Please design the fixed lower jaw of a toy tyrannosaur's head, 60,000 a year. It shows its teeth, carries a clear mouth piece, and must not come out when a child tugs at it.

Datum: x towards the tail, y up from the floor, z from the middle plane.

- The two head halves close on it from the sides. The mouth between them is 25.2 mm wide. Each has a pocket from x −45.45 to −39.55 and y 182.55 to 185.05; it opens at z 12.6 and its floor is at z 16.2.
- The mouth piece sits down on y 181, with a peg 2.34 mm thick and 2.8 mm long at x −52. It spans 6.4 mm at x −59.6 and 16.4 mm at x −47.
- The neck's front edge runs from x −31.6 at y 174.3 to x −34 at y 187. Stay clear of it.

It is gold outside. Children from three years handle it, so nothing on it may be sharp.

The jaw must be held by the head alone and carry the mouth piece, so I make it an open trough with a tab on each side.

- **ABS, injection moulded, sprayed gold.** The mould draws it downwards and parts over the teeth and at the tabs' upper face. The back edge leans outwards down to y 180.7, so there the parting drops to that height. Teeth, trough and tabs then need no slide. The sides have 4° of draft.
- **Tabs of 5.8 × 5.4 mm** reach to z 16. That puts 3.4 mm of each in its pocket and leaves 0.2 mm at the end. Once the head is closed they can't leave. Toy tests pull with about 70 N. Downwards at the chin, 17.5 mm ahead of the tabs, that twists each with 70 × 17.5 / 2 = 613 N mm. Tabs 2.4 mm high, to fit the pockets of the brief, would see 613 / (0.256 × 5.8 × 2.4²) = 72 MPa of shear; ABS yields near 25 MPa. At 5.4 mm it is 613 / (0.212 × 5.8 × 5.4²) = 17 MPa. So I ask the head's designer to raise the top of both pockets from y 185.05 to y 188.05, and the tabs are drawn to suit. The rim rises to y 188 beside them and drops to y 185 behind them, since higher up the back wall would thin to 0.6 mm. Tabs this thick can leave a sink mark in the trough's wall beside them, deep in the mouth.
- **Teeth** stand on the rim with blunt tips 1.2 mm wide, and 4 mm on the big one, so none is a point.
- **Boss for the mouth piece:** 4.6 mm across at its top, on y 181, with a 2.45 mm hole. The peg drops in with up to 0.1 mm to spare, so it is glued there.
- **The back edge** leans with the neck and stays more than 1 mm ahead of it.
- Side walls are 1.6 mm.

The part in FreeCAD (millimetres):

```python
"""Jaw. A trough that is drawn from its mould downwards, with its teeth on the rim and a tab on each side."""

import math
import FreeCAD as App
import Part
from FreeCAD import Vector

WALL, EDGE_R, PIN_DRAFT = 1.6, 0.8, 0.6
JAW_RIM, JAW_DRAFT = 189, 4
JAW_PLAN = [(-62.4, 6.2), (-48, 12.2), (-33.5, 12.2)]  # x and half width at the rim
JAW = [(-64, 181.2, 0), (-60, 181.2, 0), (-59.6, 183.8, 0.3), (-58.4, 183.8, 0.3), (-57.8, 181.8, 0), (-56.8, 182, 0), (-55.8, 185.4, 0.3), (-54.6, 185.4, 0.3),
       (-53.6, 183, 0), (-52.2, 183.3, 0), (-50.4, JAW_RIM, 0.5), (-46.4, JAW_RIM, 0.5), (-46.2, 188, 0), (-38.6, 188, 0), (-37, 185, 0), (-35, 185, 0), (-33.6, 178, 0), (-45, 173.2, 9),
       (-54, 176.6, 0.5), (-56.6, 173), (-60, 173), (-61, 177, 0), (-63.2, 177.4, 0)]
JAW_BELLY = [(-54, 9.2, 178.6), (-36, 11.6, 181), (-45, 6.4, 173.6)]  # x, half width and y of three points of the bevel under it
JAW_FLOOR = [(-66, 195, 0), (-30, 195, 0), (-30, 181.2, 0), (-45, 175, 7), (-54.6, 178.4, 0),
             (-57.4, 174.6, 0), (-58.8, 174.6, 0), (-60.2, 181, 0), (-66, 181, 0)]
JAW_TAB = (-45.4, -39.6, 182.6, 188, 16)  # x from and to, y from and to (as high as the rim beside it), half span
TONGUE_Y = 181
TONGUE_PEG_X, TONGUE_PEG_D = -52, 2.4


def slope(angle):
    return math.tan(math.radians(angle))


def corners(shape, z, depth=0.0):
    """The outline's corners at height z, each edge moved in by depth (for an anticlockwise outline):
    where each rounding starts, its middle, and where it ends."""
    points = [Vector(c[0], c[1], z) for c in shape]
    ways = [(b - a).normalize() for a, b in zip(points, points[1:] + points[:1])]
    ring = []
    for k, point in enumerate(points):
        before, after = ways[k - 1], ways[k]
        half = before.getAngle(after) / 2
        p = point + (after - before) * (depth / before.cross(after).z)
        radius = shape[k][2] if len(shape[k]) > 2 else EDGE_R
        radius = max(radius - depth, min(radius, 0.25))
        reach = radius * math.tan(half)
        middle = p + (after - before).normalize() * (reach * math.tan(half / 2))
        ring.append((p - before * reach, middle, p + after * reach))
    return ring


def outline(ring):
    edges = []
    for (a, middle, b), following in zip(ring, ring[1:] + ring[:1]):
        if a != b:
            edges.append(Part.Arc(a, middle, b).toShape())
        edges.append(Part.makeLine(b, following[0]))
    return Part.Wire(edges)


def band(foot, top):
    """The faces between two rings of corners."""
    faces = []
    for k in range(len(foot)):
        n = (k + 1) % len(foot)
        faces.append(Part.Face(Part.makePolygon([foot[k][2], foot[n][0], top[n][0], top[k][2], foot[k][2]])))
        if foot[k][0] != foot[k][2]:
            faces.append(Part.makeRuledSurface(Part.Arc(*foot[k]).toShape(), Part.Arc(*top[k]).toShape()))
    return faces


def pad(shape, high, draft, wall=0.0, facets=()):
    """The outline raised to high with draft.
    facets: planes through three points that slice the top; wall gives the room inside it."""
    foot = corners(shape, 0, wall)
    top = corners(shape, high - wall, wall + (high - wall) * slope(draft))
    solid = Part.Solid(Part.Shell(band(foot, top) + [Part.Face(outline(foot)), Part.Face(outline(top))]))
    if solid.Volume < 0:
        solid.reverse()
    for a, b, c in facets:
        normal = (b - a).cross(c - a).normalize()
        normal = normal * math.copysign(1, normal.z)
        solid = solid.cut(Part.makeCylinder(80, 40, a - normal * wall, normal))
    return solid


def prism(shape, low, high):
    """The outline extruded without draft."""
    return Part.Face(outline(corners(shape, low))).extrude(Vector(0, 0, high - low))


def mirrored_plan(half, radius):
    """A whole outline from the x and half widths of one side."""
    return [(x, -w, radius) for x, w in half] + [(x, w, radius) for x, w in half[::-1]]


hanging = App.Placement(Vector(0, JAW_RIM + 1, 0), App.Rotation(Vector(1, 0, 0), 90)).toMatrix()
belly = [[Vector(x, side * w, JAW_RIM + 1 - y) for x, w, y in JAW_BELLY] for side in (-1, 1)]
seat = JAW_RIM + 1 - TONGUE_Y

jaw = pad(mirrored_plan(JAW_PLAN, 1.5), 20, JAW_DRAFT, facets=belly).transformed(hanging)
jaw = jaw.common(prism(JAW, -20, 20))

x0, x1, y0, y1, span = JAW_TAB
tab = Part.makeBox(x1 - x0, y1 - y0, span - 11, Vector(x0, y0, 11))
jaw = jaw.fuse([tab, tab.mirror(Vector(0, 0, 0), Vector(0, 0, 1))]).removeSplitter()

# the room inside, with a post for the tongue's peg left standing
room_plan = JAW_PLAN[:-1] + [(JAW_PLAN[-1][0] - 1, JAW_PLAN[-1][1])]
room = pad(mirrored_plan(room_plan, 0), 22, JAW_DRAFT, wall=WALL, facets=belly).transformed(hanging)
room = room.common(prism(JAW_FLOOR, -20, 20))
post_r = (TONGUE_PEG_D + 2.2) / 2
post = Part.makeCone(post_r, post_r + (20 - seat) * slope(PIN_DRAFT), 20 - seat, Vector(TONGUE_PEG_X, 0, seat))
room = room.cut(post.transformed(hanging))
jaw = jaw.cut(room)

bore = Part.makeCylinder((TONGUE_PEG_D + 0.05) / 2, 4, Vector(TONGUE_PEG_X, 0, seat - 1))
jaw = jaw.cut(bore.transformed(hanging))

result = jaw.removeSplitter()
Part.show(result)
```
